- A glowing line round the cargo door of a delivery robot. The same piece joins the black door frame and the stem window below it to the white hood. 300 a year.
- Datum: floor level under the robot's middle; x sideways, z up, seen from the front.
- Hood, frame and stem window are 3 mm thick and flush with the body's skin, supplied as a surface.
- Outer edge of frame and stem, one half: (x, z) 0, 927; 151, 920; 165, 760; 160, 618; 65, 553; 52, 370; 44, 266, with rounded corners.
- The hood's edge runs 9 outside that line down to z 370. Below, only a 0.6 seam remains.
- A camera 16 across sits at x 0, z 952.
- Door leaves slide past, 7.5 under the skin.
- The bay shelf, z 594 to 598, runs out behind the piece to 6 under the skin.
- Side-emitting LED strips, 3 wide, will follow the piece's outer edge on each side, from x 16, clear of the camera, down to z 370.

Translucent green polycarbonate spreads the strips' light, and is tough enough to carry the frame in the hood. It is formed to the skin and routed on both edges.

Depth is tight. Hood and frame take 3 mm and the bond 0.1, and the leaves pass at 7.5. A 2 mm sheet ends at 5.1 and leaves them 2.4. The bay shelf's edge is nearer, at 6, and clears the sheet by only 0.9, so the sheet can't be thicker.

The band is 21 wide: the 9 mm gap, plus a lap of 6 under the frame and 6 under the hood for the adhesive. At the top its edge comes to z 942, just below the camera. The strips shine into this edge, and the light leaves where the gap is open. Under the camera 32 mm of the edge have no strip, and the middle gets only light that scatters in the sheet. The line will be dimmer there; a lit sample must show whether it still looks unbroken.

The same band runs on down both sides of the stem to z 276. There the hood covers all but the seam, so hardly any light shows, but the stem window is held along its length. The lower end is open between the two legs.

CAD program (FreeCAD, mm):

```python
"""Light guide. Bridges the gap between hood and Y frame from behind, and is lit from its outer edge."""

import math

import FreeCAD as App
import Part
from FreeCAD import Vector

TOP_Z, TOP_RISE = 989, 0.2
BODY = ((240, 261, -301, 301, 2.75, 0), (410, 255, -293, 293, 2.75, 0), (610, 240, -263, 274, 2.8, 0.01), (770, 222, -224, 252, 2.9, 0.04),
        (900, 205, -185, 231, 3, 0.08), (942, 197, -173, 219, 3, 0.11), (969, 183, -161, 194, 3, 0.145), (983, 165, -148, 142, 3, 0.178),
        (TOP_Z, 144, -131, 68, 3, TOP_RISE), (TOP_Z, 110, -105, 35, 3, TOP_RISE))
WALL, THIN_WALL, BOND = 3, 2, 0.1
LAP_INSET = WALL + BOND
SHELL_Z = 266
FRAME_TOP = ((0, 927, 1200), (151, 920, 66), (165, 760, 1200), (160, 618, 70))
LIGHT_END = 370
LIGHT_W = 9
LIGHT_LAP = 6
Y_FRAME = (*FRAME_TOP, (65, 553, 75), (52, LIGHT_END, 3000), (44, SHELL_Z, 0), (43, SHELL_Z - 16, 0))
REACH = 420

RUNS = [0]
for a, b in zip(BODY, BODY[1:]):
    RUNS.append(RUNS[-1] + math.hypot(b[0] - a[0], (2 * (b[1] - a[1]) - b[2] + a[2] + b[3] - a[3]) / 4))


def row(run):
    """The row that lies this far up the flank, on smooth curves through the given ones."""
    k = min(max(sum(at <= run for at in RUNS) - 1, 0), len(BODY) - 2)

    def slope(i, c):
        a, b = max(i - 1, 0), min(i, len(BODY) - 2)
        g, h = RUNS[a + 1] - RUNS[a], RUNS[b + 1] - RUNS[b]
        p, q = (BODY[a + 1][c] - BODY[a][c]) / g, (BODY[b + 1][c] - BODY[b][c]) / h
        return (p * h + q * g) / (g + h) if p * q > 0 else 0

    h = RUNS[k + 1] - RUNS[k]
    t = (run - RUNS[k]) / h
    return [(1 + 2 * t) * (1 - t) ** 2 * BODY[k][c] + t * (1 - t) ** 2 * h * slope(k, c)
            + t * t * (3 - 2 * t) * BODY[k + 1][c] + t * t * (t - 1) * h * slope(k + 1, c) for c in range(6)]


def skin_point(run, turn, inset=0.0):
    """A point on or under the skin; turn is 0 at the front and 90 on the left side."""
    if inset:
        return skin_point(run, turn) - skin_normal(run, turn) * inset
    z, half, front, rear, full, rise = row(run)
    s, c = math.sin(math.radians(turn)), math.cos(math.radians(turn))
    r = (abs(s) ** full + abs(c) ** full) ** (-1 / full)
    y = (front + rear) / 2 - (rear - front) / 2 * r * c
    return Vector(half * r * s, y, z + rise * y)


def skin_normal(run, turn):
    around = skin_point(run, turn + 2) - skin_point(run, turn - 2)
    up = skin_point(run + 4, turn) - skin_point(run - 4, turn)
    return around.cross(up).normalize()


def hoop(points):
    curve = Part.BSplineCurve()
    curve.interpolate(Points=points, PeriodicFlag=True, Parameters=[float(k) for k in range(len(points) + 1)])
    return Part.Wire([curve.toShape()])


def skin(inset=0.0):
    """The solid that lies this far inside the skin."""
    end = RUNS[-1]
    hoops = []
    for run in [(end - 4) * k / 47 for k in range(48)]:
        points = [skin_point(run, turn, inset) for turn in range(180, 540, 10)]
        if run == 0:
            points = [Vector(p.x, p.y, BODY[0][0]) for p in points]
        hoops.append(hoop(points))
    return Part.makeLoft(hoops, True, False, False, 8)


def rounded_path(points, radii):
    """Lines through the points, with an arc at each corner that has a radius."""
    ends, edges = [], []
    for k, (tip, radius) in enumerate(zip(points, radii)):
        a, b = (tip - points[k - 1]).normalize(), (points[(k + 1) % len(points)] - tip).normalize()
        half = math.atan2(a.cross(b).Length, a.dot(b)) / 2
        leg = radius * math.tan(half) if radius else 0
        middle = tip + (b - a).normalize() * (radius * (1 / math.cos(half) - 1)) if leg > 1e-3 else None
        ends.append((tip - a * leg, middle, tip + b * leg))
    for k, (start, middle, end) in enumerate(ends):
        if middle is not None:
            edges.append(Part.Arc(start, middle, end).toShape())
        following = ends[(k + 1) % len(ends)][0]
        if (following - end).Length > 1e-6:
            assert (following - end).dot(points[(k + 1) % len(points)] - points[k]) > 0, f"the radii at {points[k]} overlap"
            edges.append(Part.LineSegment(end, following).toShape())
    return Part.Wire(edges)


def outline(corners, grow=0.0):
    """A face through corners (u, v, radius), with its edges moved out by grow."""
    points, tips, radii = [Vector(c[0], c[1], 0) for c in corners], [], []
    way = math.copysign(1, sum(a.cross(b).z for a, b in zip(points, points[1:] + points[:1])))
    for k, corner in enumerate(corners):
        a, b = (points[k] - points[k - 1]).normalize(), (points[(k + 1) % len(points)] - points[k]).normalize()
        tips.append(points[k] + Vector(a.y + b.y, -a.x - b.x, 0) * (way * grow / (1 + a.dot(b))))
        radii.append(max(corner[2] + grow * way * math.copysign(1, a.cross(b).z), 0) if corner[2] else 0)
    return Part.Face(rounded_path(tips, radii))


def both(half):
    """The corners of one half, and their mirror images."""
    return (*half, *((-u, v, r) for u, v, r in reversed(half) if u))


def y_frame(grow=0.0):
    return outline(both(Y_FRAME), grow)


def light_guide_outline():
    inner = outline(both((*Y_FRAME[:-1], (Y_FRAME[-1][0], SHELL_Z - 60, 0))), -LIGHT_LAP)
    below = Part.makePlane(REACH, SHELL_Z + 10, Vector(-REACH / 2, 0, 0))
    return y_frame(LIGHT_W + LIGHT_LAP).cut(inner).cut(below).Faces[0]


profile = light_guide_outline().rotated(Vector(0, 0, 0), Vector(1, 0, 0), 90)
guide = profile.extrude(Vector(0, -REACH, 0))
guide = guide.common(skin(LAP_INSET)).cut(skin(LAP_INSET + THIN_WALL))

result = guide
Part.show(result)
```
